Background: a deep-sea instrument is tied to its anchor by links that are dissolved by an electric current. This piece spans two legs and holds up the tie.

Requirements, from the midpoint between the legs at the underside, X pointing outward:
- Electrically separate the tie from the steel legs, in sea water at 61 MPa.
- Legs: M8 rods at Y ±66, each inside a steel bush Ø12.7 × 35 that takes the leg's clamping force.
- Tie: an M8 bolt at X 22, Y 0, with a 24 mm washer on top. It pulls down with 790 N at rest and 3 kN on a hard landing.
- The bolt draws up a block with a stem 22.2 mm square, whose top is normally 8 mm above the underside. It needs 5 mm of upward travel and must not turn with the bolt.
- An electrode hangs below on two M5 screws at X −6, Y ±12.
- The hat's skin is 19 mm inboard of the leg line.
- Build rate: 60 pieces a year.

Insulation and strength in sea water point to acetal, which takes up little water and mills cleanly. The thickness is 35 mm, the length of the leg bushes, so steel carries the clamping and the plastic is free to shrink in its Ø13.5 holes.

A guide 22.4 mm wide and 13 mm deep is milled into the underside. It holds the square stem with 0.2 mm of play, so the bolt's torque stays in the bridge, and it leaves the 5 mm of travel above the stem. It runs out through the nose, so a cutter can enter from the side.

The 3 kN in the middle of a 132 mm span bends the bridge with 3,000 × 132 / 4 = 99 N m. The body therefore widens to a nose that reaches X 40. With 22 mm left above the guide, the stress is about 20 MPa, roughly a third of acetal's strength. The back stops at X −14, 5 mm from the hat. Two blind M5 threads, 16 mm deep, take the electrode.

CAD program (CadQuery, mm):

```python
"""Release bridge. Insulates the links from the legs, and guides the tensioner."""

import cadquery as cq

PITCH = {3: 0.5, 4: 0.7, 5: 0.8, 6: 1, 8: 1.25, 12: 1.75}  # ISO metric coarse
TAP_DRILL = {3: 2.5, 4: 3.3, 5: 4.2, 6: 5, 8: 6.8, 12: 10.2}
CLEAR = {3: 3.4, 4: 4.5, 5: 5.5, 6: 6.6, 8: 9, 12: 13.5}
BALLAST_X = 269
LEG_X, LEG_Y = 247, 66  # a leg's place from the instrument's middle; BALLAST_X is the tie's
LINK_X = BALLAST_X - LEG_X
BRIDGE_HOLE = 13.5
BRIDGE_T, BRIDGE_X, BRIDGE_L, BRIDGE_NOSE, BRIDGE_R = 35, (-14, 14, 40), 160, 54, 8
GUIDE_W, GUIDE_DEPTH, GUIDE_END, GUIDE_R = 22.4, 13, 4.5, 4.8  # keeps the tensioner from turning
CATHODE_SCREWS, CATHODE_TAP = [(-6, -12), (-6, 12)], 16


def core_depth(m, depth):
    return depth + 3 * PITCH[m]


def tapped(body, points, m, depth):
    """Blind tapped holes at the points, up from the body's workplane."""
    return (
        body.pushPoints(points)
        .circle(m / 2)
        .cutBlind(depth)
        .pushPoints(points)
        .circle(TAP_DRILL[m] / 2)
        .cutBlind(core_depth(m, depth))
    )


def guide():
    """Open through the bridge's nose."""
    mouth = BRIDGE_X[2] + GUIDE_W / 2
    return (
        cq.Workplane("XY")
        .box(mouth - GUIDE_END, GUIDE_W, GUIDE_DEPTH, centered=(False, True, False))
        .edges("|Z")
        .fillet(GUIDE_R)
        .translate((GUIDE_END, 0, 0))
    )


def bridge_blank():
    (back, end, nose), y, n = BRIDGE_X, BRIDGE_L / 2, BRIDGE_NOSE / 2
    return (
        cq.Workplane("XY")
        .polyline([(back, -y), (end, -y), (nose, -n), (nose, n), (end, y), (back, y)])
        .close()
        .extrude(BRIDGE_T)
        .edges("|Z")
        .fillet(BRIDGE_R)
    )


bridge = (
    bridge_blank()
    .cut(guide())
    .pushPoints([(0, -LEG_Y), (0, LEG_Y)])
    .circle(BRIDGE_HOLE / 2)
    .cutBlind(BRIDGE_T)
    .pushPoints([(LINK_X, 0)])
    .circle(CLEAR[8] / 2)
    .cutBlind(BRIDGE_T)
)
bridge = tapped(bridge, CATHODE_SCREWS, 5, CATHODE_TAP)

result = bridge
```
